Cover the left flank of a truck's battery bay, carry its charging contacts, and form a stand beside the bay's lid.

The datum is the bay's side plate at floor level, in line with the front tab's front face; (out, back, up) in mm. The plate is 808 high. Tabs take M6 screws 58 out: in front at 716 and 784 up; behind, where the tabs end 182 back, also at 216 and 284. The contacts' outer seat is 78 out. They are centred 94 back and 240 up, with M5 fixings ±65 along and a 40 mm cable way.

A separate cap closes the top at 932, held by M5 screws in front, 32 out and 48 inboard, 914 up. The lid begins 78 inboard. A 50 mm ram stands 45 inboard, 134 back. M5 fixings on the flank: (49 back, 916 up) and (165, 834).

A bumper leaves 90 mm outward. Expect kicks. 150 a year.

One sheet can do all of this if the front face changes width. I use 3 mm DC01, laser-cut and bent three times: a rear flange, the 188 mm deep flank, the front, and a wing that turns back over the bay. Below 809 mm the front stops 1 mm short of the side plate. Above it, the sheet passes over the plate and runs 76 mm inboard, 2 mm from the lid. The wing ends 97 mm back, 12 mm before the ram.

It stands from 35 to 932 mm above the floor. Six 6.6 mm holes meet the tabs. The flank is full height and bent at both edges, which stiffens it against kicks.

The contacts and both flank fixings get 6.4 mm holes for clinch nuts, since 3 mm is too thin for a good M5 thread. Powder coating follows.

CAD program (build123d, mm):

```python
"""Pedestal. x runs across from the truck's middle, and outward is -x; y runs back and z up from the floor.
The brief's datum, on the side plate's outer face, lies at (-392, 571, 0)."""

from build123d import *

SKIRT_LOW = 35
BAY_TOP = 808
CHEEK_T = 12
COVER_T, COVER_FRONT, COVER_BACK = 3, 568, 756
PEDESTAL_OUT, PEDESTAL_IN, PEDESTAL_TOP, PEDESTAL_WING = 470, 316, 932, 668
PEDESTAL_SCREWS = (-424, -344)
PEDESTAL_SCREW_Z = 914
PEDESTAL_BUFFER, PEDESTAL_SIDE_SCREW = (620, 916), (736, 834)
TAB_PITCH = 68
TAB_EDGE = 20
TAB_Z = (750, 250)
CHARGE_Y, CHARGE_Z, CHARGE_PITCH = 665, 240, 130
OUTER_X = 380
CHEEK_X = OUTER_X + CHEEK_T
CLEAR = {3: 3.4, 4: 4.5, 5: 5.5, 6: 6.6, 8: 9, 10: 11, 12: 13.5}
CLINCH_HOLE = 6.4  # for an M5 clinch nut
UP = (0, 0, 1)
FRONT = (0, -1, 0)
BACK = (0, 1, 0)
RIGHT = (1, 0, 0)
SIDES, CUT, ON_BASE = (-1, 1), Mode.SUBTRACT, (Align.CENTER, Align.CENTER, Align.MIN)


def shifted(places, by):
    return [(u + by[0], v + by[1]) for u, v in places]


def at(x=0.0, y=0.0, z=0.0, way=UP):
    """A place whose z axis points that way; where that is level, its y axis points up."""
    across = Vector(UP).cross(Vector(way))
    return Location(Plane((x, y, z), x_dir=across if across.length > 1e-6 else RIGHT, z_dir=way))


def block(x0, x1, y0, y1, z0, z1, mode=Mode.ADD):
    with Locations(((x0 + x1) / 2, (y0 + y1) / 2, (z0 + z1) / 2)):
        Box(abs(x1 - x0), abs(y1 - y0), abs(z1 - z0), mode=mode)


def peg(d, start, way, length, mode=Mode.ADD):
    with Locations(at(*start, way)):
        Cylinder(d / 2, length, align=ON_BASE, mode=mode)


def outline(corners, plane=Plane.XY):
    """A closed outline; a corner (u, v, r) is rounded."""
    with BuildSketch(plane) as sketch:
        with BuildLine():
            Polyline(*[c[:2] for c in corners], close=True)
        make_face()
        for u, v, r in (c for c in corners if len(c) > 2 and c[2]):
            fillet(sketch.vertices().sort_by_distance((u, v, 0))[0], r)
    return sketch.sketch


def folded(line, t):
    """Section of a bent sheet that lies to the left of the line; a corner (u, v, r) has the inside radius r."""
    ways = [(Vector(*b[:2]) - Vector(*a[:2])).normalized() for a, b in zip(line, line[1:])]
    near, far = [], []
    for corner, a, b in zip(line, [ways[0], *ways], [*ways, ways[-1]]):
        p = Vector(*corner[:2]) + Vector(UP).cross(a + b) * (t / (1 + a.dot(b)))
        r = corner[2] if len(corner) > 2 else 0
        left = a.cross(b).Z > 0
        near.append((*corner[:2], r and r + t * left))
        far.append((p.X, p.Y, r and r + t * (not left)))
    return outline(near + far[::-1])


def cover_screws(out, heights):
    return [(out - TAB_EDGE, z + s * TAB_PITCH / 2) for z in heights for s in SIDES]


CHARGE_HOLES = [(s * CHARGE_PITCH / 2, 0) for s in SIDES]

t, out, inner, lip = COVER_T, -PEDESTAL_OUT, -PEDESTAL_IN, -CHEEK_X - 1
with BuildPart() as shell:
    extrude(Pos(0, 0, SKIRT_LOW) * folded([(lip, COVER_BACK), (out, COVER_BACK, t), (out, COVER_FRONT, t), (inner, COVER_FRONT, t), (inner, PEDESTAL_WING)], t), PEDESTAL_TOP - SKIRT_LOW, dir=UP)
    block(lip, 0, COVER_FRONT - 1, COVER_BACK, 0, BAY_TOP + 1, CUT)
    for d, x, z in [*[(CLEAR[6], -x, z) for x, z in cover_screws(PEDESTAL_OUT, TAB_Z[:1])], *[(CLEAR[5], x, PEDESTAL_SCREW_Z) for x in PEDESTAL_SCREWS]]:
        peg(d, (x, COVER_FRONT, z), BACK, t, CUT)
    for x, z in cover_screws(PEDESTAL_OUT, TAB_Z):
        peg(CLEAR[6], (-x, COVER_BACK, z), FRONT, t, CUT)
    for d, (y, z) in [(40, (CHARGE_Y, CHARGE_Z)), *[(CLINCH_HOLE, p) for p in (*shifted(CHARGE_HOLES, (CHARGE_Y, CHARGE_Z)), PEDESTAL_BUFFER, PEDESTAL_SIDE_SCREW)]]:
        peg(d, (out, y, z), RIGHT, t, CUT)

result = shell.part
```
